- Holds the rating plate on the side of a rainproof outdoor switchgear tank. The tank's wall must not be pierced.
- The rating plate is brass, 102 x 58 x 1 mm, with four 3.1 mm holes on 90 x 46 mm about its centre. It is fixed with 3 mm blind rivets that grip 2 to 3 mm in all and need 6 mm free behind for their tails.
- The tank wall is 3 mm stainless 304. Around the plate's centre it has a flat field of 119 x 75 mm, framed by a raised bead 4 mm high.
- The plate has to be readable from in front, so it should sit clear of the bead.
- No load beyond wind and cleaning; rain all year.
- 1,500 pieces a year.

Rivets need a sheet with space behind it, and the tank can't give that without being drilled. So the carrier is a shallow channel, welded to the wall by its two legs.

It is 1.5 mm 304, the same steel as the tank, laser-cut and folded twice. With the 1 mm plate the rivets grip 2.5 mm. The channel is 10 mm high, which leaves 8.5 mm behind the face for the rivets' tails and lifts the plate 6 mm above the bead.

At 114 x 70 mm the face backs the whole rating plate, with 6 mm to spare all round. It also fits the flat field with 2.5 mm left on every side, so the legs stand on flat metal. The four 3.1 mm rivet holes are cut with the outline.

CAD program (build123d, mm):

```python
"""Plate carrier."""

import math
from build123d import *

def polar(radius, angle, centre=(0, 0)):
    return (centre[0] + radius * math.cos(math.radians(angle)), centre[1] + radius * math.sin(math.radians(angle)))


def heading(a, b):
    return math.degrees(math.atan2(b[1] - a[1], b[0] - a[0]))


CARRIER_H = 10
CARRIER_T = 1.5
RATING_RIVETS = (90, 46)
SIDES = (-1, 1)


def corners(width, height, centre=(0, 0)):
    return [(centre[0] + i * width / 2, centre[1] + j * height / 2) for i in SIDES for j in SIDES]


def outline(points, plane=Plane.XY):
    """A closed sketch through (u, v) or (u, v, corner radius)."""
    flat = [p[:2] for p in points]
    if sum(a[0] * b[1] - b[0] * a[1] for a, b in zip(flat, flat[1:] + flat[:1])) < 0:
        flat.reverse()
    with BuildSketch(plane) as sketch:
        Polygon(*flat, align=None)
        for point in points:
            if len(point) == 3:
                fillet(sketch.vertices().sort_by_distance((*point[:2], 0))[0], point[2])
    return sketch.sketch


def folded(points, t, plane, radius=None):
    """Section of a bent sheet: one face runs through the points, the metal lies to its left."""
    radius = radius or t
    ways = [heading(a, b) for a, b in zip(points, points[1:])]
    face, back = [points[0]], [polar(t, ways[0] + 90, points[0])]
    for point, before, after in zip(points[1:], ways, ways[1:]):
        bend = (after - before + 180) % 360 - 180
        face.append((*point, radius + t * (bend > 0)))
        back.append((*polar(t / math.cos(math.radians(bend / 2)), before + bend / 2 + 90, point), radius + t * (bend < 0)))
    return outline([*face, points[-1], polar(t, ways[-1] + 90, points[-1]), *back[::-1]], plane)


with BuildPart() as part:
    extrude(folded([(35, 0), (35, CARRIER_H), (-35, CARRIER_H), (-35, 0)], CARRIER_T, Plane.YZ), 57, both=True)
    with Locations(*corners(*RATING_RIVETS)):
        Hole(1.55)

result = part.part
```
